- Job: a foot that normally hangs clear of the floor under a restaurant robot, and catches it when a shove tips it off its castors.
- Above: the flat underside of an 8 mm chassis plate, 68 mm over the floor, with one 6.6 mm hole on the foot's axis. The plate's round edge passes 10 mm outside that axis. The top of the plate is open to tools.
- Below: tile or wood, often wet. The foot must end 6 mm above the floor when the robot stands level.
- Around: 15 mm free from the axis on every side.
- Load: in the worst case one foot takes the loaded robot's 550 N, and 165 N of sideways drag as it slides on a flat floor. It must also ride over joints of up to 3 mm, where the push is greater.
- It must not scratch the floor.
- 2,700 a year.

The foot has to slide on a customer's floor without marking it, so I turn it from 25 mm acetal rod. The two given heights make it 68 − 6 = 62 mm long.

Drag of 165 N on that length bends the top with 10 N m. The section there, less the screw hole, has 1,530 mm³, so it sees about 7 MPa, which is little for acetal.

A 4 mm chamfer round the sole lets it ride up a 3 mm joint instead of butting against it. At 45°, and with the same friction of 165 / 550 = 0.3, that takes a sideways push of 550 N × (1 + 0.3) / (1 − 0.3) = 1,020 N. It acts 59 mm under the plate, so the top sees 60 N m and about 39 MPa. Acetal yields at some 65 MPa, so the foot holds.

The head has a blind M6 thread, 24 mm deep. An M6 × 30 screw through the plate reaches 22 mm into it. Plastic threads need that length: at a joint the foot can prise against the plate's edge, 10 mm from the screw's axis, and pull on the screw with roughly 60 N m / 10 mm = 6,000 N. Over 22 mm of M6 thread that is about 15 MPa of shear, which acetal bears, and about 300 MPa in the screw, under half the yield of class 8.8. Bar stock, two short turning set-ups and one tapped hole suit the number needed.

The model, in CadQuery:

```python
"""Skid. Hangs from the chassis plate's underside at z = 0, clear of the floor, and catches the robot if a shove or a sill tips it off its castors."""

import math
import cadquery as cq

PITCH = {3: 0.5, 4: 0.7, 5: 0.8, 6: 1}
CASTER_H = 68
SKID_D = 25
SKID_CLEAR = 6
SKID_CHAMFER = 4
SKID_TAP = 24


def tan(degrees):
    return math.tan(math.radians(degrees))


def tapped(d, depth):
    """A blind tapped hole that goes down from z = 0, with its core hole and drill point."""
    core, deep = (d - PITCH[d]) / 2, depth + 3 * PITCH[d]
    return turned([(0, 0), (d / 2, 0), (d / 2, -depth), (core, -depth), (core, -deep), (0, -deep - core / tan(59))])


def turned(profile):
    """A solid of revolution about z from points (radius, z)."""
    return cq.Workplane("XZ").polyline(profile).close().revolve(360, (0, 0, 0), (0, 1, 0))


SKID_L = CASTER_H - SKID_CLEAR

skid = (
    cq.Workplane("XY")
    .circle(SKID_D / 2)
    .extrude(-SKID_L)
    .faces("<Z")
    .edges()
    .chamfer(SKID_CHAMFER)
    .cut(tapped(6, SKID_TAP))
)

result = skid
```
